This is the right half of the housing round a ball launcher's two throwing wheels, split on the middle plane, 20,000 a year. From the tilt pivot (x left, z up), the works inside reach 73 mm above and below the ball axis and 34 mm to the side, and offer two screw posts at x = -40 and -37.5, z = -3, 54 and 101 mm ahead. A 2 mm faceplate, hollow to a 215 mm radius and 119 mm ahead at its middle, has the front end of the works close behind its mouth and must be held without screws; at the back the head rolls by hand round a 53 mm ring, and posts on the neck, 27 to 30.5 mm above and below the axis and 4.1 mm left of it, 42 to 47.4 ahead, must stop it at 90 degrees each way. A 6 mm cable enters the back at x = -33, z = -44 through a bush for a 12 x 10.8 mm hole in a wall of 0.8 to 2.4 mm. Balls hit it, and fasteners may show only on this side.

PC-ABS takes ball strikes and moulds to a good visible surface. The wall is 2.5 mm, and the shell draws off sideways from the middle plane. Only the cable's hole and its spot face lie across that draw, so the mould needs a slide at the back.

All four screws go in from this side through deep wells. Two reach the left shell, above and below the wheels, and their bosses are recessed 1.5 mm so that the left shell's bosses enter and align the seam. The other two hold the shell to the posts inside.

The shell narrows toward its front edge. The faceplate is laid in before the halves close, and then cannot leave forward; the works behind its mouth stop it the other way.

The back has a 65 mm opening round the neck. One piece of its rim is left standing, 8 mm high and reaching in to 27.2 mm from the axis. After a quarter turn either way this tab meets a post on the neck.

The cable's hole has two flats, so the bush cannot turn, and a round spot face gives its head a flat seat on the curved back. It also thins the wall there to 2.2 mm, since the bush cannot snap in behind the full 2.5 mm.

The part in CadQuery (millimetres):

```python
"""Head shell right."""

import math
import cadquery as cq

WALL = 2.5
DRAFT = math.tan(math.radians(0.7))
CLEAR = 3.2
SEAT = 2.5
BOSS, WELL, WELL_BOSS, SPIGOT = 6, 6.2, 9, 1.5
BUSH_HOLE = 12
BUSH_FLATS = 10.8
BUSH_HEAD = 15
EDGE_ROUND = 1
HEAD_ROWS = [(-136, -75, -54, 27.5, 25, 37.5, 71), (-121, -82.5, -53, 33.5, 26, 44, 82.5), (-105, -88, -52, 39.5, 28, 50, 91.5), (-88, -90, -51, 44, 30.5, 53.5, 96.5),
             (-70, -87.5, -50, 46, 33, 54, 98), (-48, -77.5, -49, 45.5, 36.5, 51.5, 95.5), (-24, -60, -46, 40, 41, 44, 90)]  # y, bottom, lower crease z and x, upper crease z and x, top
HEAD_BACK = [(-48.5, -104), (-46, -45), (-45, 0), (-44.3, 40), (-39.8, 63), (-28, 91), (-20, 104)]
HEAD_OPENING = 65
HEAD_SCREWS = [(-79, 87, 0), (-74, -80, 0)]
HEAD_SIDE_SCREWS = [(-54, -3, 40), (-101, -3, 37.5)]
HEAD_CABLE = (-33, -46.7, -44)  # in the head's back, below the roll axis and to its right
FACE_Y = -119.5
FACE_R = 215
SIDE = cq.Plane.named("YZ")  # heights on it are +x


def cone(d, a, b, at=(0, 0), plane=SIDE):
    """A post of diameter d at height a that widens toward b."""
    foot = plane.toWorldCoords((*at, a))
    return cq.Workplane(obj=cq.Solid.makeCone(d / 2, d / 2 + DRAFT * (b - a), b - a, foot, plane.zDir))


def rod(d, a, b, at):
    return cq.Workplane("YZ", origin=(a, *at)).circle(d / 2).extrude(b - a)


def inset(points, gap):
    """An open line of points, moved to its right."""
    moved = []
    for k, (u, v) in enumerate(points):
        (a, b), (c, d) = points[max(k - 1, 0)], points[min(k + 1, len(points) - 1)]
        run = math.hypot(c - a, d - b)
        moved.append((u + gap * (d - b) / run, v - gap * (c - a) / run))
    return moved


def head_loft(wall, foot):
    wires = []
    for k, row in enumerate(HEAD_ROWS):
        before, after = HEAD_ROWS[max(k - 1, 0)], HEAD_ROWS[min(k + 1, len(HEAD_ROWS) - 1)]
        gap = [wall * math.hypot(1, (b - a) / (after[0] - before[0])) for a, b in zip(before, after)]
        y, bottom, zl, xl, zu, xu, top = row[0], row[1] + gap[1], row[2], row[3] - gap[3], row[4], row[5] - gap[5], row[6] - gap[6]
        third = (zu - zl) / 3
        wires.append(
            cq.Workplane("XZ", origin=(0, y, 0))
            .bezier([(foot, bottom), (0.55 * xl, bottom + 0.02 * xl), (0.92 * xl, zl - 0.55 * (zl - bottom)), (xl, zl)])
            .bezier([(xl, zl), (xl - 0.5, zl + third), (xu - 7.5, zu - third), (xu, zu)])
            .bezier([(xu, zu), (xu, zu + 0.55 * (top - zu)), (0.58 * xu, top - 0.02 * xu), (foot, top)])
            .close()
            .val()
        )
    return cq.Workplane(obj=cq.Solid.makeLoft(wires))


def head_sides(wall):
    """A side profile that draws in as it leaves the parting."""
    wires = []
    for x in (-3, 70):
        gap = wall + x * DRAFT
        back, y, high = inset(HEAD_BACK, -gap), FACE_Y + gap - wall - 3 * bool(wall), HEAD_BACK[-1][1]  # the room runs out through the face
        lip = y - FACE_R + math.sqrt(FACE_R**2 - high**2)
        wires.append(
            cq.Workplane("YZ", origin=(x, 0, 0))
            .spline(back)
            .lineTo(lip, high)
            .threePointArc((y, 0), (lip, -high))
            .close()
            .val()
        )
    return cq.Workplane(obj=cq.Solid.makeLoft(wires, True))


def rounded(solid, radius, where):
    """Blends the edges whose middle lies where the test holds."""
    return solid.edges().filter(lambda edge: where(edge.positionAt(0.5))).fillet(radius)


def head_hull(wall=0):
    hull = head_loft(wall, -1 if wall else 0).intersect(head_sides(wall))
    if wall:
        return hull
    hull = rounded(hull, 1.5 * EDGE_ROUND, lambda p: p.x > 15 and p.y > -55)
    return rounded(hull, 0.8 * EDGE_ROUND, lambda p: p.x > 15 and p.y < FACE_Y + 5)


def screw_wells(spots, spigot=SPIGOT):
    """Bosses that end at x and take a screw from outside, and their holes."""
    bosses, holes = [], []
    for y, z, x in spots:
        bosses.append(cone(WELL_BOSS, x, 70, (y, z)))
        holes.append(cone(WELL, x + spigot + SEAT, 70, (y, z)))
        holes.append(rod(CLEAR, x - 1, x + 5, (y, z)))
        holes.append(rod(BOSS + 0.1, x - 1, x + spigot, (y, z)))
    return bosses, holes


def head_opening():
    opening = cq.Workplane("XZ", origin=(0, -38, 0)).circle(HEAD_OPENING / 2).extrude(11.5)
    gap = DRAFT * 6.8
    tab = (
        cq.Workplane("YZ", origin=(34, -46.75, 0))
        .rect(5.5, 8)
        .workplane(offset=-6.8)
        .rect(5.5 - 2 * gap, 8 - 2 * gap)
        .loft(ruled=True)
    )
    return opening.cut(tab)  # leaves the tab that ends the roll


def head_cable_hole(reach=5):
    """The bush's hole and its spot face in the head's back."""
    x, y, z = HEAD_CABLE
    plane = cq.Plane(origin=(-x, y, z), xDir=(1, 0, 0), normal=(0, 1, 0))
    inner, outer = -WALL - 0.5, 0.5
    gap = DRAFT * (outer - inner)
    flats = (
        cq.Workplane(plane)
        .workplane(offset=inner)
        .rect(2 * BUSH_HOLE, BUSH_FLATS)
        .workplane(offset=outer - inner)
        .rect(2 * BUSH_HOLE + 2 * gap, BUSH_FLATS + 2 * gap)
        .loft(ruled=True)
    )
    hole = cone(BUSH_HOLE, inner, outer, plane=plane).intersect(flats)
    return hole.union(cone(BUSH_HEAD + 1, 0, reach, plane=plane))


bosses, holes = screw_wells(HEAD_SCREWS)
more, wells = screw_wells(HEAD_SIDE_SCREWS, 0)

shell = head_hull().cut(head_hull(WALL))
behind = head_hull(WALL - 0.6)  # the room and a little of its wall
for boss in bosses + more:
    shell = shell.union(boss.intersect(behind))
for hole in holes + wells + [head_cable_hole(), head_opening()]:
    shell = shell.cut(hole)

result = shell.mirror("YZ")
```
